Design the tie between a heavy cart's main beam and its outer rim, under the deck.

- Datum: cart centre line and floor. The beam's outer face is at 510 mm, with its upper and lower edges rounded to 16 mm. The rim's flat inner face is at 687 mm.
- Both members run from 322 to 482 mm above the floor, and the deck lies on top of them. Deck, beam and rim are welded together along their upper edges.
- Two cable tubes of 32 mm diameter pass through at right angles, centred 580 and 640 mm from the centre line and 402 mm up. They are pushed in lengthwise through several of these ties and need support.
- Load: 15 kN downward at the rim, when a wide die stands on its edges at proof load.
- 480 a year, for both sides of the cart.

This is a short cantilever with plenty of height, so a plain upright plate does the job. I laser-cut it from 10 mm S235, 177 mm long and 160 mm high, and weld it to beam and rim.

The two upper corners are cut off by 12 mm to pass the welds under the deck. Between the beam's rounded edges, 128 mm of height is left to weld to. There 15 kN × 177 mm is 2.7 kNm, and over 27.3 cm³ it gives just under 100 MPa.

The tubes pass near mid-height, where bending stress is low. Their holes are 33 mm, so a long tube slides through several plates in line. I set them 0.5 mm above the tubes' centres, so that each tube lies on the bottom of its hole.

The plate is flat and has no hand, so one cut part serves both sides.

The model, in CadQuery:

```python
"""Outrigger."""

import cadquery as cq

WIDTH = 1500
HEIGHT = 490
DECK_T = 8
CHANNEL_H = 160
CHANNEL_W = 63
FRAME_TOP = HEIGHT - DECK_T
FRAME_LOW = FRAME_TOP - CHANNEL_H
FRAME_MID = FRAME_LOW + CHANNEL_H / 2
INNER_X = WIDTH / 2 - CHANNEL_W
BEAM_W = 100
BEAM_X = 460
OUTRIGGER_T = 10
SNIPE = 12
CONDUIT_D = 32
CONDUIT_XS = (580, 640)

t = OUTRIGGER_T
lower_edge = [(INNER_X, FRAME_LOW)]

inner = BEAM_X + BEAM_W / 2
top = [(INNER_X, FRAME_TOP - SNIPE), (INNER_X - SNIPE, FRAME_TOP), (inner + SNIPE, FRAME_TOP), (inner, FRAME_TOP - SNIPE), (inner, FRAME_LOW)]
plate = (
    cq.Workplane("XZ")
    .polyline(top + lower_edge)
    .close()
    .pushPoints([(x, FRAME_MID + 0.5) for x in CONDUIT_XS])
    .circle((CONDUIT_D + 1) / 2)
    .extrude(t / 2, both=True)
)

result = plate
```
